Inside a battery dock, a small latch slides on its wings and needs something to slide on. The latch is put in from the back of the dock, and your part closes the space behind it and is glued there.

Datum: the dock's lower end, middle; y along the dock, z outward, in mm. The space is 29.4 wide, from y 73.5 to 86.5, and open at the back at z -5.5. The latch's wings are 29 wide with their underside at z 4.5. Between them a keel 12 wide hangs down to z 0 and runs from y 74.2 to 84.5; it moves 2 toward larger y against a spring that bears on the dock's end wall. The battery's end comes to y 73.6, and your part should stop it from shifting further.

Forces are those of a finger and a light battery. Rain may get in. We need 150 a year.

This is a filler with two working faces, lightly loaded and needed in small numbers, so it is sintered in PA12.

The block is 29 mm wide and runs from y 74 to 86.3, which leaves 0.2 mm for glue and print error at the sides and the far end. Its front face stops the battery after 0.4 mm of shift.

Two shoulders rise to z 4.3, and the latch's wings slide on them with 0.2 mm of clearance. Between them a channel 12.4 mm wide goes down to z -0.4, clear of the keel. It runs out through the far end, so that the spring can reach the dock's wall.

From the back the block is hollowed to z -1.5, with walls of 1.5 mm. That saves powder and weight, and still leaves 1.1 mm under the channel.

The part in FreeCAD (millimetres):

```python
"""Latch bed."""

import FreeCAD as App
import Part
from FreeCAD import Vector

CASE_WALL = 1.5
FIT = 0.2
HOLDER_L = 88
HOLDER_SUNK = 5.5
HOLDER_BLOCK_Y = 74
PACK_HIGH = 13
TONGUE_W = 12
KEEL_Z = 0
WING_W = 29
WING_Z = (4.5, 5.9)


def make_latch_bed():
    """The latch's wings slide on it, and it stops the pack's end"""
    half, keel, end = WING_W / 2, TONGUE_W / 2 + FIT, HOLDER_L - CASE_WALL - FIT
    length = end - HOLDER_BLOCK_Y
    bed = Part.makeBox(WING_W, length, HOLDER_SUNK + WING_Z[0] - FIT,
                       Vector(-half, HOLDER_BLOCK_Y, -HOLDER_SUNK))
    channel = Part.makeBox(2 * keel, length, PACK_HIGH,
                           Vector(-keel, HOLDER_BLOCK_Y, KEEL_Z - 2 * FIT))
    pocket = Part.makeBox(WING_W - 2 * CASE_WALL, length - 2 * CASE_WALL, HOLDER_SUNK - CASE_WALL,
                          Vector(-half + CASE_WALL, HOLDER_BLOCK_Y + CASE_WALL, -HOLDER_SUNK))
    return bed.cut(channel).cut(pocket).removeSplitter()


result = make_latch_bed()
Part.show(result)
```
